This axle turns with a 90 mm plastic rail wheel on a towed measuring module. Two per vehicle, 40 a year.

Measure outward from the inner face of the wheel's bracket. Two sealed 6004 bearings (20 × 42 × 12) sit in the bracket, at 4 to 16 and at 48 to 60 mm; an inner ring's face is about 27 mm across. The acetal wheel has a 19.9 mm bore from 64 to 128 mm and must turn with the axle. Outside that is a recess 32 mm across and 35 mm deep.

The rail pushes up with as much as 900 N at 116 mm. The wheel turns at up to 885 rpm. The bearings need a little end play, and neither wheel nor axle may work its way out. It runs in spray and grit.

The load turns round the axle at every revolution, so I use 42CrMo4, turned, zinc plated and only then ground on the bearing seats: 0.005 mm of zinc over a finished seat would add 0.01 mm to its diameter and make the bearing too tight.

The outer bearing's seat ends in a grinding relief, 19.4 mm across. There, 900 N × 58 mm gives 52 N m and 73 MPa, which is modest for this steel.

A 26 mm collar from 60 to 64 mm does two jobs: it bears on the outer bearing's inner ring, and it stops the wheel. At the other end a circlip groove at 2.6 mm leaves the bearings 0.2 mm of end play. The seats are ground 0.006 mm over 20, as a turning shaft would creep in a loose ring.

From 64 to 128 mm the axle is knurled, and the wheel is pressed on; the ridges bite into the acetal, so no key is needed. A second circlip at 128 mm holds the wheel. The axle ends at 132 mm, inside the recess.

The part in FreeCAD (millimetres):

```python
"""Stub axle."""

import FreeCAD as App
import Part
from FreeCAD import Vector

Z = Vector(0, 0, 1)
CIRCLIP = (19, 1.3, 1.2)  # DIN 471 20 x 1.2: groove and its width; the ring's thickness
K5 = 0.006  # the middle of the bearing seats' tolerance
AXLE_RELIEF = (2, 0.3)
SMALL_BEARING = (20, 42, 12)
SMALL_BEARINGS_AT = (4, 48)
SMALL_COLLAR = (26, 64)
SMALL_SEAT_END = 128
SMALL_AXLE_END = 132
SMALL_PLAY = 0.2


def steps(start, *lands):
    """A turned line from lands (diameter, end)."""
    ends = [start, *[z for _, z in lands]]
    return [Vector(d / 2, 0, z) for (d, z1), z0 in zip(lands, ends) for z in (z0, z1)]


def turned(outside, edge=0.5):
    """Half section about Z, from the outer line as z rises; outer corners get a lead-in chamfer."""
    ring = [*outside, Vector(0, 0, outside[-1].z), Vector(0, 0, outside[0].z)]
    points = []
    for a, b, c in zip([ring[-1], *ring], ring, [*ring[1:], ring[0]]):
        before, after = b - a, c - b
        room = min(before.Length, after.Length) > 2.5 * edge
        before.normalize()
        after.normalize()
        if b.x > 0 and before.cross(after).y < -0.99 and room:
            points += [b - before * edge, b + after * edge]
        else:
            points.append(b)
    return Part.Face(Part.makePolygon([*points, points[0]]))


CIRCLIPS_AT = (SMALL_BEARINGS_AT[0] - SMALL_PLAY - CIRCLIP[2], SMALL_SEAT_END)


def small_axle():
    """It turns with its wheel. Collar and circlip leave the two bearings their end play."""
    d = SMALL_BEARING[0]
    groove, width, _ = CIRCLIP
    relief, depth = AXLE_RELIEF
    collar = SMALL_BEARINGS_AT[1] + SMALL_BEARING[2]
    lands = [(d + K5, CIRCLIPS_AT[0]), (groove, CIRCLIPS_AT[0] + width), (d + K5, collar - relief), (d - 2 * depth, collar), SMALL_COLLAR,
             (d, CIRCLIPS_AT[1]), (groove, CIRCLIPS_AT[1] + width), (d, SMALL_AXLE_END)]
    return turned(steps(0, *lands)).revolve(Vector(0, 0, 0), Z, 360)


result = small_axle()
Part.show(result)
```
